The deck closes the hull of an unmanned survey boat, 20 a year. x runs forward from the transom, y to port; heights are above the hull's rim.
- Rim: 1,052 mm wide, x 0 to 2,974, stern corners R80, stem R110; below it the hull's side closes in by 1°. Glued with a 3 mm gap at the rim; rail screws pass the lap 14 mm below the rim.
- Height 31: handles on M8 at x 310, 510, 1,885, 2,085, y ±481, lifting 700 N each; pedestal on M8 at x 55, 150, y ±191; pads bonded under the deck back both, 12 mm ABS with a 5 mm aluminium plate for the handles and 18 mm plywood for the pedestal; M40 at (95, 70), M32 at (95, −70).
- Height 71: cover 796 mm wide, x 212 to 2,822, with cleats at x 520, 1,140, 1,760; control box at x 1,260; M32 at (860, 345), (1,480, 345), (2,300, 230); M16 at (2,610, 0).
- Hatches 700 × 450 clear at x 690 and 1,830, 14 M6 screws each, in rivet nuts 9 mm across; port 200 across at x 2,410.
- Two plywood bulkheads, 12 mm thick, at x 1,200 and 2,220, glued under the deck with a 3 mm gap; they part the hull into three compartments.
- Rain, spray and sun.

Twenty large shells a year justify a plug but no metal mould, so I draw the deck from ABS sheet and count on a 4 mm wall. It is then trimmed, and drilled in a jig. Bare ABS goes brittle in sunlight, so I order the sheet with a weatherproof cap of ASA on its outer face. The cap counts in the 4 mm, so no size changes; it faces away from the plug in forming, and pads and hull are glued to the ABS inside.

A skirt reaches 44 mm below the hull's rim, outside it, and leaves the 3 mm for adhesive at the rim. It has 1° of draft so that it leaves the plug; the hull leans the other way, so the gap grows to 4.5 mm at the skirt's lower edge. The rail's pilot holes go through it last, together with the hull.

The side deck lies at 31 mm, where handles and pedestal need a flat seat. From there a plinth rises 40 mm to the cover's seat. The step also stiffens a thin sheet that would otherwise be flat over a metre of width.

Round each hatch and the port a coaming stands another 30 mm up, so water lying on the plinth does not run in. Its walls lean 3° for release. Edges are rounded by 30 mm and inside corners by 25 mm, so that the sheet does not thin sharply there.

The model, in build123d:

```python
"""Deck. x and y are the brief's; the hull's rim, from which the brief counts heights, is at z = 864."""

import functools
import math
from collections import namedtuple
from build123d import *

DECK_Z = 895
PLINTH_Z = 935
DECK_WALL = 4  # ABS sheet, with its cap of ASA on the outer face
COVER_WALL = 3.5
DRAFT = 1  # of the transom, and of the lap between hull and deck
HULL_TOP = 864
SKIRT_Z = 820
HALF_BEAM, STEM_X, STERN_R, STEM_R, ENTRY = 526, 2974, 80, 110, 48  # plan at the top of the hull
BOND = 0.05
LAP_GAP = 3  # adhesive round the hull's rim and over the bulkheads, which takes up what the formed shells stray
DECK_R, COVE_R = 30, 25
PLINTH_FOOT, PLINTH_TOP = (196, 455, 130, 2922, 100), (214, 420, 120, 2856, 130)  # aft, half width, corner, tip, nose
COVER_Z = PLINTH_Z + 2
COVER_HALF = 398
COVER_LEAN = 15
HATCH_X, HATCH_L, HATCH_W, HATCH_R, COAMING_Z = (690, 1830), 700, 450, 60, 965
LID_SCREW_OUT = 61  # from the edge of the opening to the lid's screws, all round
LID_SCREWS = [(x, side * (HATCH_W / 2 + LID_SCREW_OUT)) for x in (-285, -95, 95, 285) for side in (-1, 1)]
LID_SCREWS += [(end * (HATCH_L / 2 + LID_SCREW_OUT), y) for end in (-1, 1) for y in (-160, 0, 160)]
PORT_X = 2410
PORT_D = 200
BREATHERS = ((860, 345), (1480, 345), (2300, 230))  # one for each compartment, under the cover
CLEAT_X = (520, 1140, 1760)
CLEAT_FOOT = 36
CLEAT_BOLTS = [(x, CLEAT_FOOT) for x in (-19, 19)]
RAIL_Z = 850
RAIL_T = 20
JOINER_TURN = 4
RAIL_SCREW_X, RAIL_SCREW_TURNS = range(176, 1900, 212), (14, 24, 34, 44)
HANDLE_X = (410, 1985)
HANDLE_Y = 481
HANDLE_SPAN = 200
BOX_X = 1260
BOX = (240, 300, 90)
BOX_EARS = [(x, side * (BOX[1] / 2 + 14)) for x in (-100, 100) for side in (-1, 1)]
BOX_GLANDS = ((-92, 0), (88, 0))
DRIVE_SOCKET, DECK_GLAND, FORE_AERIAL_X = (95, 70), (95, -70), 2610
BASE_BOLTS = [(x, side * 191) for x in (55, 150) for side in (-1, 1)]
COARSE = {3: 0.5, 4: 0.7, 5: 0.8, 6: 1, 8: 1.25, 10: 1.5, 12: 1.75, 16: 1.5, 20: 1.5, 22: 1.5, 25: 1.5, 32: 1.5, 40: 1.5}  # thread pitches; fine from M16 on
UP = (Align.CENTER, Align.CENTER, Align.MIN)
DOWN = (Align.CENTER, Align.CENTER, Align.MAX)
Y = Vector(0, 1, 0)
Z = Vector(0, 0, 1)


def sin(degrees):
    return math.sin(math.radians(degrees))


def cos(degrees):
    return math.cos(math.radians(degrees))


def tan(degrees):
    return math.tan(math.radians(degrees))


def at(point, z=Z, x=None):
    """A place: its origin, and where its z and x axes point."""
    return Location(Plane(Vector(point), x_dir=x, z_dir=z))


def post(d, height, *places, mode=Mode.ADD):
    """A cylinder at each place, up from it, or down if the height is negative."""
    with Locations(*places or [(0, 0, 0)]):
        Cylinder(d / 2, abs(height), align=UP if height > 0 else DOWN, mode=mode)


def pocket(d, height, *places):
    post(d, height, *places, mode=Mode.SUBTRACT)


Bore = namedtuple("Bore", "mouth d depth tap sink", defaults=(None, 0))


def drill(bores):
    for d, depth, tap, sink in dict.fromkeys(bore[1:] for bore in bores):
        mouths = [bore.mouth for bore in bores if bore[1:] == (d, depth, tap, sink)]
        pocket(d, -depth - 2, *[mouth * Location((0, 0, 2), (0, 0, 20)) for mouth in mouths])
        if tap == "blind":
            pocket(d - COARSE[d], -depth - 3 * COARSE[d], *mouths)
        if sink:
            with Locations(*[mouth * Pos(0, 0, 1) for mouth in mouths]):
                Cone(1, sink / 2 + 1, sink / 2, align=DOWN, mode=Mode.SUBTRACT)


def bow_arc(half, tip, nose):
    """Radius of the arc from the straight side to the round nose, and the x where it starts."""
    radius = (half - nose * cos(ENTRY)) / (1 - cos(ENTRY))
    return radius, tip - nose + (nose - radius) * sin(ENTRY)


def plan(z, aft, half, corner, tip, nose):
    """A boat's outline at height z: square stern with round corners, straight sides, an arc to a round nose."""
    radius, shoulder = bow_arc(half, tip, nose)
    x, y = tip - nose + nose * sin(ENTRY), nose * cos(ENTRY)
    with BuildSketch(Plane.XY.offset(z)) as outline:
        with BuildLine():
            Line((aft, half - corner), (aft, corner - half))
            RadiusArc((aft, corner - half), (aft + corner, -half), -corner)
            Line((aft + corner, -half), (shoulder, -half))
            RadiusArc((shoulder, -half), (x, -y), -radius)
            ThreePointArc((x, -y), (tip, 0), (x, y))
            RadiusArc((x, y), (shoulder, half), -radius)
            Line((shoulder, half), (aft + corner, half))
            RadiusArc((aft + corner, half), (aft, half - corner), -corner)
        make_face()
    return outline.sketch


def sheer(z, out):
    """The hull's top outline, grown by out all round."""
    return plan(z, -out, HALF_BEAM + out, STERN_R + out, STEM_X + out, STEM_R + out)


def transom_x(z):
    return (HULL_TOP - z) * tan(DRAFT)


@functools.cache
def deck_body(inset=0, low=SKIRT_Z, high=COAMING_Z):
    """Deck with its skirt, plinth and three coamings as a solid, inset from its outer face."""
    out = LAP_GAP + DECK_WALL - inset
    with BuildPart() as body:
        loft([sheer(z, out + transom_x(z)) for z in (low, DECK_Z - inset)], ruled=True)
        fillet(body.faces().sort_by(Axis.Z)[-1].edges(), DECK_R - 0.8 * inset)
        steps = []
        for z, (aft, half, corner, tip, nose) in ((DECK_Z, PLINTH_FOOT), (PLINTH_Z, PLINTH_TOP)):
            steps.append(plan(z - inset, aft + 0.65 * inset, half - 0.5 * inset, corner - 0.6 * inset, tip - 0.3 * inset, nose - 0.65 * inset))
        loft(steps, ruled=True)
        side_deck, top = body.faces().filter_by(Plane.XY).sort_by(Axis.Z)[-2:]
        fillet(top.edges(), DECK_R - 0.8 * inset)
        fillet(side_deck.inner_wires()[0].edges(), COVE_R + 1.2 * inset)
        grow = DECK_WALL - inset + (COAMING_Z - PLINTH_Z + 10) * tan(3)
        with BuildSketch(Plane.XY.offset(PLINTH_Z - 10)):
            with Locations(*[(x, 0) for x in HATCH_X]):
                RectangleRounded(HATCH_L + 2 * grow, HATCH_W + 2 * grow, HATCH_R + grow)
        extrude(amount=high - PLINTH_Z + 10, taper=3)
        with Locations((PORT_X, 0, PLINTH_Z - 10)):
            Cone(PORT_D / 2 + grow, PORT_D / 2 + grow - (high - PLINTH_Z + 10) * tan(3), high - PLINTH_Z + 10, align=UP)
        top = body.faces().filter_by(Plane.XY).sort_by(SortBy.AREA)[-2]
        fillet([e for wire in top.inner_wires() for e in wire.edges()], COVE_R + 1.2 * inset)
    return body.part


RAIL_OUT = LAP_GAP + DECK_WALL + transom_x(SKIRT_Z) + BOND  # the rail's back, from the hull's top outline


def round_bow(turn, out, side=-1, z=0):
    """The place so many degrees round the bow's arc, out from the hull's top outline; z points outboard and x up."""
    radius, shoulder = bow_arc(HALF_BEAM, STEM_X, STEM_R)
    normal = Vector(sin(turn), side * cos(turn), 0)
    return at(Vector(shoulder, side * (HALF_BEAM - radius), z) + normal * (radius + out), normal, Z)


def rail_screws(side=-1, z=RAIL_Z, xs=RAIL_SCREW_X, turns=(JOINER_TURN, *RAIL_SCREW_TURNS)):
    """Places of the screws on the face of the rub rail."""
    out = RAIL_OUT + RAIL_T
    return [at((x, side * (HALF_BEAM + out), z), side * Y) for x in xs] + [round_bow(turn, out, side, z) for turn in turns]


def rail_pilots(under, depth, d=3.8):
    """They are drilled through deck, adhesive and hull in one go, with the rail as the jig, once the bond has cured."""
    return [Bore(place * Pos(0, 0, -RAIL_T - under), d, depth) for side in (-1, 1) for place in rail_screws(side)]


def cleat_places():
    """Origin where the inside of the cover would meet the plinth; y points inboard."""
    y = COVER_HALF + (COVER_Z - PLINTH_Z) * tan(COVER_LEAN) - COVER_WALL / cos(COVER_LEAN)
    return [Location((x, side * y, PLINTH_Z), (0, 0, 90 + 90 * side)) for x in CLEAT_X for side in (-1, 1)]


HANDLE_FEET = [(x + end * HANDLE_SPAN / 2, side * HANDLE_Y) for x in HANDLE_X for side in (-1, 1) for end in (-1, 1)]
BOX_PLACE = Pos(BOX_X, 0, PLINTH_Z)


def deck_bores():
    bores = [Bore(Pos(x, y, DECK_Z), 9, 7) for x, y in HANDLE_FEET + BASE_BOLTS]
    bores += [Bore(Pos(*DRIVE_SOCKET, DECK_Z), 40.5, 7), Bore(Pos(*DECK_GLAND, DECK_Z), 32.5, 7)]
    bores += [Bore(Pos(x, y, PLINTH_Z), 32.5, 7) for x, y in BREATHERS]
    bores += [Bore(Pos(hatch + x, y, PLINTH_Z), 9, 7) for hatch in HATCH_X for x, y in LID_SCREWS]
    bores += [Bore(place * Pos(x, y, 0), 5.5, 7) for place in cleat_places() for x, y in CLEAT_BOLTS]
    bores += [Bore(BOX_PLACE * Pos(x, y, 0), 5.5, 7) for x, y in BOX_EARS]
    bores += [Bore(BOX_PLACE * Pos(x, y, 0), 32.5, 7) for x, y in BOX_GLANDS]
    return bores + [Bore(Pos(FORE_AERIAL_X, 0, PLINTH_Z), 16.5, 7)]


with BuildPart() as deck:
    add(deck_body())
    add(deck_body(DECK_WALL, SKIRT_Z - 14, COAMING_Z + 7), mode=Mode.SUBTRACT)
    drill(deck_bores() + rail_pilots(0, 7))

result = deck.part
```
